- Half of a hand-operated clamp that holds a 7.6 kg camera gimbal on a drone. Datum: the stem's axis, with y pointing away from the other jaw.
- It grips a plain 22 mm stem and rests on the stem's 42 mm flange. The gimbal's base lies 14 mm above that flange.
- The other jaw meets it at y = 0. An M4 screw and the M4 stud of a cam lever come through that jaw at x = ±19.5 mm, at mid-height, and reach y = 9 mm.
- Above the base, 38 mm over the stem's flange, the motor has two M3 threads, 5 mm deep, at (±13.4, 13.4). This jaw, the base and the motor must become one unit.
- The motor twists the joint with up to 1.2 N m; a hard landing presses down with 224 N.
- Make 50 a year.

Twist sizes the grip, since the landing load goes straight down into the flange. With friction of 0.15 on an 11 mm radius, 1.2 / (2 × 0.15 × 0.011) = 364 N of clamping is enough, and M4 threads give that easily.

The jaw is milled from 6061-T6 plate in two set-ups, and its cross holes are drilled in a jig. It is 50 mm wide, 24 mm deep and fills the 14 mm of height. Its seat is cut to the stem's own 22 mm, and its face stops 0.3 mm short of the axis, so the jaws close on the stem before they meet each other.

The two M4 threads are 10 mm long, which takes the full reach of screw and stud. Two M3 × 35 screws rise from 6 mm counterbores, 7.5 mm deep, and go 4.5 mm into the motor's flange. The back corners are rounded to 9 mm, for hands.

The model, in FreeCAD:

```python
"""Fixed jaw."""

import math

import FreeCAD as App
import Part
from FreeCAD import Vector

UP = Vector(0, 0, 1)
BACK = Vector(0, 1, 0)
SIDES = (1, -1)
PITCH = {2.5: 0.45, 3: 0.5, 4: 0.7, 5: 0.8, 6: 1, 6.35: 1.27, 8: 1, 17: 1}
CLEAR = {2.5: 2.9, 3: 3.4, 4: 4.5, 5: 5.5, 6.35: 6.8}
SPLIT = 0.3  # the jaw's face stops this far short of the stem's axis
STEM_D = 22
JAW_W = 50
JAW_H = 14
JAW_FIXED = 24
JAW_BOLT_X = 19.5
FLANGE_BOLT_R = 19


def polar(radius, angle, origin=(0, 0)):
    return origin[0] + radius * math.cos(math.radians(angle)), origin[1] + radius * math.sin(math.radians(angle))


def circle_of(radius, count=4, start=0):
    return [polar(radius, start + k * 360 / count) for k in range(count)]


def bore(start, along, d, depth):
    return Part.makeCylinder(d / 2, depth, start, along)


def tapped(start, along, m, length):
    core = round(m - PITCH[m], 1)
    depth = length + 3 * PITCH[m]
    r = core / 2
    point = Part.makeCone(r, 0, r / math.tan(math.radians(59)), start + along * depth, along)
    return [bore(start, along, core, depth), bore(start, along, m, length), point]


FLANGE_BOLTS = circle_of(FLANGE_BOLT_R, start=45)
REAR_BOLTS = [p for p in FLANGE_BOLTS if p[1] > 0]
JAW_SINK = 7.5
FIXED_JAW_HOLES = [bore(Vector(x, y, 0), UP, CLEAR[3], JAW_H) for x, y in REAR_BOLTS]
FIXED_JAW_HOLES += [bore(Vector(x, y, 0), UP, 6, JAW_SINK) for x, y in REAR_BOLTS]
for s in SIDES:
    FIXED_JAW_HOLES += tapped(Vector(s * JAW_BOLT_X, SPLIT, JAW_H / 2), BACK, 4, 10)
width = JAW_W
depth = JAW_FIXED
height = JAW_H
corner = 9
seat_d = STEM_D
holes = FIXED_JAW_HOLES

half = Part.makeBox(width, depth - SPLIT, height, Vector(-width / 2, SPLIT, 0))
rear_corners = [e for e in half.Edges
                if e.CenterOfMass.y > depth - 0.01 and abs(e.CenterOfMass.x) > width / 2 - 0.01]
half = half.makeFillet(corner, rear_corners)
half = half.cut(Part.makeCylinder(seat_d / 2, height))
for hole in holes:
    half = half.cut(hole)

result = half.removeSplitter()
Part.show(result)
```
